Please design the floor of a tracked robot's hull; 20 a year. Datum: mid-length, mid-width, at the lower edges of two side frames. The frames span y = 101 to 107 each side, with M3 threads at x = ±68, ±122, ±170, y = ±104. Their ends curve up at 47 mm radius about axles at x = ±200, z = 47.

At each end the floor must rise at 36 degrees to meet a cover lip 36 mm from the axle, with M3 inserts at x = ±236.5, y = ±15, z = 29. The cover's skin starts at x = ±244.

Inside, M3 fixings are needed at x = ±14 and ±86, y = ±68; on a cross bar at x = 0, y = ±42 and ±68; and for eight 4.2 mm clinched standoffs at x = ±42 and ±83, y = ±33.

Tracks run from y = ±112. Ground is 40.4 mm below; keep 30 clear. The 255 N robot may rest on a stone, in wet grit.

The floor has to carry the robot on a stone and slide over stair edges. I use 2.5 mm 5052-H32 sheet, cut by laser, folded once at each end and powder coated. It leaves 37.9 mm of ground clearance.

The flat part is 214 mm wide and stops at x = ±184, before the folds. Beyond that the sheet narrows to 201.4 mm, so the upturned ends pass between the frames with 0.3 mm a side. The inside bend radius is 3 mm.

All 28 screw holes are countersunk from below, so no head catches on a step. An M3 head is 6.7 mm across, but the frame screws sit only 3 mm from the sheet's edge. A 9.5 mm round ear at each one keeps the countersink whole. The ears reach y = 108.75, still 3.25 mm from the tracks.

The cross bar's screws tie the middle of the sheet to a support where a stone would bend it most.

The part in CadQuery (millimetres):

```python
"""Belly pan. z = 0 is its underside, 2.5 below the lower edges of the side frames."""

import math
import cadquery as cq


def polar(radius, degrees, about=(0, 0)):
    return about[0] + radius * math.cos(math.radians(degrees)), about[1] + radius * math.sin(math.radians(degrees))


def corners(x, y, about=(0, 0)):
    return [(about[0] + i * x / 2, about[1] + j * y / 2) for i, j in ((1, 1), (-1, 1), (-1, -1), (1, -1))]


CLEAR = {1.6: 1.9, 3: 3.4, 4: 4.5, 5: 5.5, 10: 10.5}
SUNK_HEAD = 2.24  # times the thread, ISO 10642
AXLE_X = 200  # half the wheelbase
FRAME_IN = 101  # station of the side frame's inner face
FRAME_T = 6
FRAME_R = 47  # round the axles
FRAME_OUT = FRAME_IN + FRAME_T
BELLY_T = 2.5  # the robot's weight on a 20 mm stone gives 77 MPa
DECK_CORNER = 3
CHIN_ANGLE = 36  # the belly's upturned ends
CHIN_R = 38.5  # from the axle
CHIN_END = 26.2
BEND_R = 3  # inside a bend
BELLY_X = 184  # half length of the pan's full width
BELLY_EAR_D = 9.5  # round each countersink at its edge
BAR = 10  # square cross members
BAR_HOLES = (-68, -42, 42, 68)
FLOOR_BAR = (0, BAR / 2 - FRAME_R)  # backs the middle of the belly
BELLY_SCREWS = (-170, -122, -68, 68, 122, 170)
CHIN_SCREW_T = 19
CHIN_SCREW_Z = 15
STANDOFF_HOLE = 4.2
DRIVER_AT = corners(100, 136)
DRIVER_SCREW_X = 36
POWER_HOLES = corners(166, 66) + corners(84, 66)


def sunk_holes(body, plane, points, d, depth):
    places = body.copyWorkplane(cq.Workplane(plane)).pushPoints(points)
    return places.cskHole(CLEAR[d], SUNK_HEAD * d, 90, depth)


def chin_point(r, along):
    return polar(along, CHIN_ANGLE, polar(r, CHIN_ANGLE - 90))


CHIN_W = 2 * (FRAME_IN - 0.3)
CHIN_KNEE = (CHIN_R * math.cos(math.radians(CHIN_ANGLE)) - FRAME_R - BELLY_T) / math.sin(math.radians(CHIN_ANGLE))  # along the chin, where it meets the floor
BELLY_HOLES = [(x, side * (FRAME_IN + FRAME_T / 2)) for x in BELLY_SCREWS for side in (1, -1)]
DRIVER_HOLES = [(x + side * DRIVER_SCREW_X, y) for x, y in DRIVER_AT for side in (1, -1)]
BELLY_SUNK = BELLY_HOLES + DRIVER_HOLES + [(FLOOR_BAR[0], z) for z in BAR_HOLES]
SHEET_W = 2 * FRAME_OUT


def on_chin(r, along):
    """(x, z) in the belly pan."""
    x, y = chin_point(r, along)
    return AXLE_X + x, y + FRAME_R + BELLY_T


def chin_planes():
    (x, z), (u, v) = on_chin(CHIN_R, CHIN_SCREW_T), polar(1, CHIN_ANGLE - 90)
    return [cq.Plane(origin=(end * x, 0, z), xDir=(0, 1, 0), normal=(end * u, 0, v)) for end in (1, -1)]


knee_in = CHIN_KNEE + BELLY_T * math.tan(math.radians(CHIN_ANGLE / 2))
half = [on_chin(CHIN_R, CHIN_KNEE), on_chin(CHIN_R, CHIN_END), on_chin(CHIN_R - BELLY_T, CHIN_END), on_chin(CHIN_R - BELLY_T, knee_in)]

sheet = (
    cq.Workplane("XY")
    .rect(2 * BELLY_X, SHEET_W)
    .extrude(BELLY_T)
    .edges("|Z")
    .fillet(DECK_CORNER)
)
ears = cq.Workplane("XY").pushPoints(BELLY_HOLES).circle(BELLY_EAR_D / 2).extrude(BELLY_T)

pan = (
    cq.Workplane("XZ")
    .polyline(half + [(-x, y) for x, y in half[::-1]])
    .close()
    .extrude(CHIN_W / 2, both=True)
    .edges("|Y").edges(">>Z[1]").fillet(BEND_R)
    .edges("|Y").edges("<Z").fillet(BEND_R + BELLY_T)
    .union(sheet)
    .union(ears)
)

# no head stands out to catch on a stair
underside = cq.Plane(origin=(0, 0, 0), xDir=(1, 0, 0), normal=(0, 0, -1))
pan = sunk_holes(pan, underside, [(x, -y) for x, y in BELLY_SUNK], 3, BELLY_T)
for plane in chin_planes():
    pan = sunk_holes(pan, plane, [(CHIN_SCREW_Z, 0), (-CHIN_SCREW_Z, 0)], 3, BELLY_T)

pan = (
    pan.copyWorkplane(cq.Workplane("XY", origin=(0, 0, BELLY_T)))
    .pushPoints(POWER_HOLES)
    .hole(STANDOFF_HOLE, BELLY_T)
)

result = pan
```
